- Wheel centre for a small toy car. It carries a rubber tyre and comes off its axle by hand, at about 10 N.
- Datum: the wheel's middle plane on its axis; "behind" is toward the car.
- Tyre: 55 mm outside. Two beads of 38.1 mm bore lie 3.6 to 6.2 mm each side of the middle. Each has four notches at 90°, 3 mm wide at radius 19.2 and 1 mm at 19.8.
- Axle: a cross 4.78 mm over 1.78 mm arms, from 2.3 mm behind to 5.5 mm in front. Further back it is a 6 mm round sleeve with a groove 5.56 mm across, 6.9 to 7.3 mm behind; from there both its sides slope out to the surface at 25° to the axis.
- It must also run on plain brick cross axles of the same section.
- Four toy-brick pins at radius 8 mm: 4.85 mm holes, 6.2 mm from collar to lip.
- A fixed wall stands 8.2 mm behind.
- 50 N radial, 0.058 N·m.
- 40,000 a year.

The hub needs thin springs, pin holes and tyre grooves in one piece, so it is moulded in ABS. Two side slides form the grooves.

Four spokes with 0.9 mm ribs on a 1.4 mm web carry the pin tubes, which are 6.2 mm deep so that a pin's lip clicks out at the far end. The cross hole is 4.8 by 1.8 mm, 0.02 mm over the axles' nominal sizes. Mouldings vary by more than that, so the fit needs a test.

Four fingers, 0.9 mm thick, reach 7.7 mm behind the middle, short of the wall. Their barbs lift 0.22 mm over the sleeve. With 4.6 mm free, the strain is 1.5 x 0.9 x 0.22 / 4.6² = 1.4%. A sleeve in the tool draws back first, so the fingers can spring as they strip off the core.

The bead seats are 38.4 mm across, so the tyre grips by 0.15 mm all round. Flanges of 40.4 mm hold the beads in, and four low keys in each groove stop the tyre creeping.

The model, in build123d:

```python
"""Hub."""

import math
from build123d import *

UP = (Align.CENTER, Align.CENTER, Align.MIN)
DOWN = (Align.CENTER, Align.CENTER, Align.MAX)
DRAFT = 0.6  # degrees, on the mouldings' deep walls
LEAN = math.tan(math.radians(DRAFT))
GRID, BRICK_HOLE, PIN_GRIP, CROSS, CROSS_ARM = 8, 4.85, 6.2, 4.8, 1.8
HUB_W, FLANGE_R, FLANGE_T, SEAT_R, WELL_R = 7.2, 20.2, 1, 19.2, 18.3
RIM_IN_R, MOUTH_R, BEAD_Z = 16.8, 19.1, 3.6
SPOKE_H, SPOKE_ROOT, SPOKE_TIP, SPOKE_BLEND, WEB = 3.9, 3.8, 2.7, 6, 1.4
SPOKE_BACK = PIN_GRIP - SPOKE_H  # a brick pin's collar rests on one end of a tube, and its lip clicks out at the other
RIB, TUBE_D, BOSS_D = 0.9, 6.75, 6.6
BOSS_SUNK, EJECTOR_R, EJECTOR_D = 0.9, 6.4, 2
KEYS, KEY_W, KEY_H = 4, 2, 0.6  # ribs across the bead grooves
FINGERS, FINGER_W, FINGER_T, FINGER_TIP, FINGER_PLAY = 4, 2.6, 0.9, 7.7, 0.03
CLICK, CLICK_Z, CLICK_LAND, CLICK_ANGLE = 0.25, 6.9, 0.2, 25
CLICK_RAMP = CLICK / math.tan(math.radians(CLICK_ANGLE))
SLEEVE_D = 6


def cross_section(under=0.0):
    with BuildSketch() as cross:
        Rectangle(CROSS + 1, CROSS_ARM - under)
        Rectangle(CROSS_ARM - under, CROSS + 1)
        Circle((CROSS - under) / 2, mode=Mode.INTERSECT)
    return cross.sketch


def spoke_outline():
    """Four spokes that narrow toward the rim and blend into each other."""
    reach = RIM_IN_R + RIB + 0.2
    with BuildSketch() as spokes:
        with PolarLocations(0, 4):
            Polygon((0, -SPOKE_ROOT), (reach, -SPOKE_TIP), (reach, SPOKE_TIP), (0, SPOKE_ROOT), align=None)
        fillet([v for v in spokes.vertices() if math.hypot(v.X, v.Y) < GRID], SPOKE_BLEND)
    return spokes.sketch


def hub_half(spoke_h):
    """The hub on one side of its middle plane, with spokes of that height."""
    lip_z = HUB_W - FLANGE_T
    with BuildSketch() as pockets:  # between the ribs, tubes and boss
        add(spoke_outline())
        offset(amount=-RIB, kind=Kind.INTERSECTION)
        with PolarLocations(GRID, 4):
            Circle(TUBE_D / 2, mode=Mode.SUBTRACT)
        with PolarLocations(GRID / 2, 4):
            Rectangle(GRID / 2, RIB, mode=Mode.SUBTRACT)
        Circle(BOSS_D / 2, mode=Mode.SUBTRACT)
    with BuildPart() as half:
        extrude(spoke_outline(), amount=spoke_h, taper=DRAFT)
        for pocket in pockets.faces():
            extrude(Pos(Z=spoke_h) * pocket, amount=spoke_h - WEB / 2, dir=(0, 0, -1), taper=DRAFT, mode=Mode.SUBTRACT)
        if spoke_h == SPOKE_H:  # ejector pads
            with PolarLocations(EJECTOR_R, 4, 45):
                Cone(EJECTOR_D / 2 + 0.12, EJECTOR_D / 2, spoke_h, align=UP)
        with BuildSketch(Plane.XZ):  # rim: flared mouth, flange, bead seat, hump, well
            with BuildLine():
                Polyline((MOUTH_R, HUB_W), (FLANGE_R - 0.3, HUB_W), (FLANGE_R, HUB_W - 0.3), (FLANGE_R, lip_z + 0.1), (SEAT_R, lip_z), (SEAT_R, BEAD_Z),
                         (SEAT_R + 0.7, BEAD_Z - 0.15), (SEAT_R + 0.7, BEAD_Z - 1.1), (WELL_R, BEAD_Z - 1.5), (WELL_R, 0), (RIM_IN_R, 0), (RIM_IN_R + 0.1, SPOKE_H + 0.1))
                ThreePointArc((RIM_IN_R + 0.1, SPOKE_H + 0.1), (RIM_IN_R + 0.9, lip_z - 0.3), (MOUTH_R, HUB_W))
            make_face()
        revolve(axis=Axis.Z)
        extrude(Pos(Z=BEAD_Z - 0.3) * bead_keys(), amount=lip_z - BEAD_Z + 0.6)
        with PolarLocations(GRID, 4):  # brick pin holes
            Cone(BRICK_HOLE / 2, BRICK_HOLE / 2 + SPOKE_H * LEAN, SPOKE_H, align=UP, mode=Mode.SUBTRACT)
    return half.part


def bead_keys():
    """Low ribs across the rim's grooves, which keep the tyre from creeping."""
    with BuildSketch() as keys:
        with PolarLocations(SEAT_R - 0.3, KEYS):
            Polygon((0, -KEY_W), (KEY_H + 0.3, -KEY_W / 4), (KEY_H + 0.3, KEY_W / 4), (0, KEY_W), align=None)
    return keys.sketch


def hub_fingers():
    """They stand between the pin tubes, and spring from the back of the boss."""
    r, spread = SLEEVE_D / 2 + FINGER_PLAY, FINGER_W / (SLEEVE_D + FINGER_T)
    with BuildPart() as fingers:
        with BuildSketch(Plane.XZ):
            Polygon((r, 0), (r, CLICK_RAMP - CLICK_Z), (r - CLICK, -CLICK_Z), (r - CLICK, -CLICK_Z - CLICK_LAND), (r + 0.03, -FINGER_TIP),
                    (r + FINGER_T, -FINGER_TIP), (r + FINGER_T + FINGER_TIP * LEAN, 0), align=None)
        revolve(axis=Axis.Z)
        with BuildSketch():
            with PolarLocations(0, FINGERS, 180 / FINGERS):
                Polygon((r - 1, (1 - r) * spread), (r + 2, -(r + 2) * spread), (r + 2, (r + 2) * spread), (r - 1, (r - 1) * spread), align=None)
        extrude(amount=-FINGER_TIP, taper=DRAFT, mode=Mode.INTERSECT)
    return fingers.part


with BuildPart() as hub:
    add(hub_half(SPOKE_BACK))
    mirror(about=Plane.XY, mode=Mode.REPLACE)
    add(hub_half(SPOKE_H))
    add(hub_fingers())
    extrude(cross_section(), amount=HUB_W, both=True, mode=Mode.SUBTRACT)
    with Locations((0, 0, SPOKE_H)):
        Cone(CROSS / 2 + 0.01, CROSS / 2 + 0.05, BOSS_SUNK, align=DOWN, mode=Mode.SUBTRACT)
    with Locations((0, 0, -SPOKE_BACK)):  # lead-in for the axle
        Cone(CROSS / 2, CROSS_ARM / 2, 0.6, align=UP, mode=Mode.SUBTRACT)

result = hub.part
```
